The solar panel of a small toy tilts by hand and must stay where it is left; this part joins its tray to the body, 100,000 times a year. It turns on a fixed 3.2 mm bar, half of it on each body shell, between lugs 4.4 mm apart, and is slid on endwise before the shells close. The tray's floor is 1 mm thick, with its underside 4.25 mm above the bar's axis. It has two slots, 2.9 mm long and 4.5 mm wide, starting 7.8 mm ahead of and 1.7 mm behind the axis. Each has a rib at either side, with 4 mm between their crests, to grip what stands in it. Once the tray is on the body, saddles under it ride on the lugs and keep it from sliding forward or back. The body's nose, a cylinder of 14.2 mm radius centred 16.7 mm below and 1.1 mm behind the bar, must stop the tray when its rear is 5.5 degrees up. Under the bar the body is open between the lugs, from 3.2 mm ahead of the axis to 6.3 mm behind it, measured along the body's top, which rises 10 degrees to the rear. The head weighs about 7 g, centred within 8 mm of the bar. Other parts carry a downward push, but 20 N on the panel's front edge brings 300 N mm against the stop.

Holding the head takes only 0.07 N x 8 mm = 0.55 N mm, so friction will do. The bar lies in a vee, and a spring jaw 6.8 mm long presses on it from above. The jaw is lifted 0.32 mm, which gives about 2.8 N, taking it as 1 mm thick throughout. With the two vee faces that makes 7.7 N in all, x 1.6 mm x 0.2 = 2.5 N mm.

Two hooks, 1.5 mm thick, go up through the tray's slots, and the tray slides under their lips. There the slots' ribs grip the 4.2 mm wide stems, but only by friction; on the body, the tray's saddles on the lugs keep it from sliding off the hooks. A toe below rests on the nose as the stop. Its lever is about 4.5 mm, so the front push brings about 67 N, spread over 1.2 x 4.2 mm: 13 MPa.

Acetal springs well and keeps its grip better than ABS would under constant load. The whole shape is one flat outline, 4.2 mm wide to run between the lugs, so jaw, vee and hooks are injection moulded together with no slides.

The model, in OpenSCAD:

```openscad
/* Hinge link. A clip on the cross bar, about that bar and lying as the tray does: X to the rear, Y up, Z along the bar. Two hooks pass through the tray's floor, and the toe rests on the nose.
The bar lies in a vee and lifts the spring jaw, whose friction keeps the tilt. */

$fn = 96;
eps = 0.01;

SEAT = 0.1; // play of a plain seat that bears a load
RUN = 0.2; // play of moulded pivots
LEAD_IN = 0.3;
HALF_W = 14.5;
SHELL_DRAFT = 1.5;
NOSE = [-0.8, 17.9];
NOSE_R = 13.8;
HINGE = [-1.9, 34.6];
LUG_GAP = 4.4;
BAR_D = 3.2;
HEAD = [-18.3, 39.4];
HEAD_RISE = 5.5;
TRAY_H = 2.1;
TRAY_FLOOR = 1;
TOE_ANGLES = [112, 107];
LINK_R = 3.2;
LINK_FRONT = -9;
LINK_CHIN = [[-9, 0.6], [-7.2, -1.3]];
HOOK_X = [-7.8, 1.7];
HOOK_T = 1.5;
LIP_L = 1.2;
LIP_T = 0.85;
JAW_L = 6.8;
JAW_PAST = 0.6;
JAW_T = [1.2, 0.8];
JAW_SLOPE = 10;
JAW_SLOT = 0.8;
PINCH = 0.14; // the two flats opposite the jaw touch a circle that much smaller than the bar
VEE_ANGLE = 55;
JAW_BITE = 0.2; // the jaw is moulded that far into the bar's room

function polar(start, length, angle) = start + length * [cos(angle), sin(angle)];
function turn(p, angle) = [p.x * cos(angle) - p.y * sin(angle), p.x * sin(angle) + p.y * cos(angle)];

FLARE = HALF_W * tan(SHELL_DRAFT);
LINK_W = LUG_GAP - RUN;
HINGE_ON_HEAD = turn(HINGE - HEAD, -HEAD_RISE);

toe = [for (angle = TOE_ANGLES) turn(polar(NOSE, NOSE_R + FLARE, angle) - HINGE, -HEAD_RISE)];
top = -TRAY_H - HINGE_ON_HEAD.y;
grip_r = (BAR_D - PINCH) / 2;
lip = top + TRAY_FLOOR + SEAT;

module at_jaw() {
    rotate(-JAW_SLOPE) translate([0, BAR_D / 2 - JAW_BITE]) children();
}

module body() {
    circle(LINK_R);
    polygon([
        [LINK_FRONT, top], LINK_CHIN[0], LINK_CHIN[1],
        [toe[0].x, LINK_CHIN[1].y - JAW_SLOT / 2], toe[0], toe[1],
        [0, -BAR_D / 2], [LINK_R, 0], [LINK_R, top]
    ]);
    for (x = HOOK_X)
        polygon([
            [x, top - eps], [x + HOOK_T, top - eps], [x + HOOK_T, lip + LIP_T],
            [x - LIP_L, lip + LIP_T], [x - LIP_L, lip + SEAT], [x - LIP_L + LEAD_IN, lip], [x, lip]
        ]);
}

// The vee for the bar
module body_with_vee() {
    difference() {
        body();
        circle((BAR_D + RUN) / 2);
    }
    for (side = [1, -1])
        rotate(side * VEE_ANGLE - JAW_SLOPE)
            translate([-BAR_D / 4, -grip_r - RUN])
                square([BAR_D / 2, RUN]);
}

module profile() {
    // The room round the jaw
    difference() {
        body_with_vee();
        square([HOOK_X[1], top + eps]);
        at_jaw() {
            translate([-JAW_L, eps]) square([JAW_L, top - eps]);
            hull()
                for (x = [-JAW_L + JAW_SLOT / 2, -JAW_SLOT / 2])
                    translate([x, -JAW_SLOT / 2]) circle(d = JAW_SLOT);
        }
    }

    // The jaw, rooted in the body
    at_jaw()
        polygon([
            [-JAW_L - eps, 0], [JAW_PAST, 0], [JAW_PAST, JAW_T[1]],
            [-JAW_L, JAW_T[0]], [-JAW_L - eps, JAW_T[0]]
        ]);
}

linear_extrude(LINK_W, center = true) profile();
```
